- Lower long rail of a charging stand's frame; a near and a far one, 600 a year.
- Datum: the rail's end towards the cart; distances along it in mm.
- At 0 it butts against an upright leg, 20 mm square; an M5 screw comes through the leg.
- Four cross bars, 20 mm square, butt against its inner side at 16, 135, 211 and 360. Their ends are tapped M5.
- On the near rail an outrigger bar, also tapped, butts against the outer side at 117.
- A levelling foot with an M5 stud, 60 mm long, stands under it at 318. A nut on the stud bears the rail from below, and a hammer nut in the rail's lower slot holds the stud.
- A short upright stands on top, centred at 360, joined by a corner bracket that can be shifted.
- Carries its share of a 10 kg transformer and a 7.9 kg transmitter. Indoors, bolted by hand.

A bolted frame with a bracket that shifts suits slotted aluminium section: 20 mm square, 6 mm slots, black anodised. It is sawn to 370 mm, so that it ends flush with the outer face of the short upright.

Each crossing bar is held by one screw right through the rail into the bar's tapped end. That gives five 5.5 mm holes, at 16, 117, 135, 211 and 360. Near and far rails are drilled alike, so there is one piece to saw and stock; the far one leaves the outrigger's hole empty.

The foot's stud passes through a vertical hole at 318, which lets the stand be levelled. The section's 4.2 mm core is already the tapping size for M5, so the leg's end is simply tapped 12 mm deep. The other end stays plain.

CAD program (FreeCAD, mm):

```python
"""Stand low rail, drawn upright: z = 0 is its end at the leg, z runs along it, and x points up once it is fitted."""

import FreeCAD as App
import Part
from FreeCAD import Vector

UP = Vector(0, 0, 1)
DOWN = Vector(0, 0, -1)
RIGHT = Vector(1, 0, 0)
AHEAD = Vector(0, 1, 0)
SIDES = (-1, 1)  # the transformer's feet lie either side of its middle
CLEAR = {3: 3.4, 4: 4.5, 5: 5.5, 6: 6.6, 8: 9}
SHEET = 2
COIL_T = 45
COIL_GAP = 30
COIL_BACK = 249
STAND_X = 540
STAND_W = 390
BAR, BAR_SLOT, BAR_LIP, BAR_ROOM, BAR_DEEP, BAR_CORE, BAR_THREAD = 20, 6.2, 1.6, 11, 6.1, 4.2, 12  # 20 series section, slot 6
BAR_ROUND = 1.5
STAND_SIDE = (STAND_W - BAR) / 2
COIL_PLATE_X = COIL_BACK + 2 * COIL_T + COIL_GAP - STAND_X
TRANSFORMER_AT = (-2, -40)
TRANSFORMER_FEET = 76
COIL_BEARER_X = COIL_PLATE_X + SHEET + BAR / 2
LOW_BEARER_XS = (COIL_BEARER_X, *[TRANSFORMER_AT[0] + s * TRANSFORMER_FEET / 2 for s in SIDES], STAND_SIDE)
OUTRIGGER_X = -58
FOOT_X = 143


def hole(point, way, d, depth):
    """A hole that goes in from point, against way."""
    return Part.makeCylinder(d / 2, depth, point, way * -1)


def bar_outline():
    """The slotted section's corners."""
    half, lip, room, floor = BAR / 2, BAR / 2 - BAR_LIP, BAR_ROOM / 2, BAR / 2 - BAR_DEEP
    flank = [(half, BAR_SLOT / 2), (lip, BAR_SLOT / 2), (lip, room), (room + 1.1, room), (floor, floor - 1.1)]
    side = [(x, -y) for x, y in flank] + flank[::-1] + [(half, half)]
    return [Vector(x * c - y * s, x * s + y * c, 0) for c, s in ((1, 0), (0, 1), (-1, 0), (0, -1)) for x, y in side]


def bar(length, cross, ends, feet=()):
    """cross: where screws pass through it along y. ends: which ends are tapped M5. feet: where a foot's stud passes along x."""
    points = bar_outline()
    piece = Part.Face(Part.makePolygon(points + points[:1])).extrude(UP * length)
    corners = [e for e in piece.Edges
               if min(abs(e.CenterOfMass.x), abs(e.CenterOfMass.y)) > BAR / 2 - 0.01]
    piece = piece.makeFillet(BAR_ROUND, corners)
    piece = piece.cut(Part.makeCylinder(BAR_CORE / 2, length))
    for place in bar_holes(length, cross, ends, feet):
        piece = piece.cut(hole(*place))
    return piece


def bar_holes(length, cross, ends, feet=()):
    return [*[(Vector(0, BAR / 2, z), AHEAD, CLEAR[5], BAR) for z in cross],
            *[(Vector(BAR / 2, 0, z), RIGHT, CLEAR[5], BAR) for z in feet],
            *[(Vector(0, 0, length * end), UP if end else DOWN, 5, BAR_THREAD) for end in ends]]


LOW_RAIL = (STAND_W - BAR, [x + STAND_W / 2 - BAR for x in (*LOW_BEARER_XS, OUTRIGGER_X)], (0,), [FOOT_X + STAND_W / 2 - BAR])

result = bar(*LOW_RAIL)
Part.show(result)
```
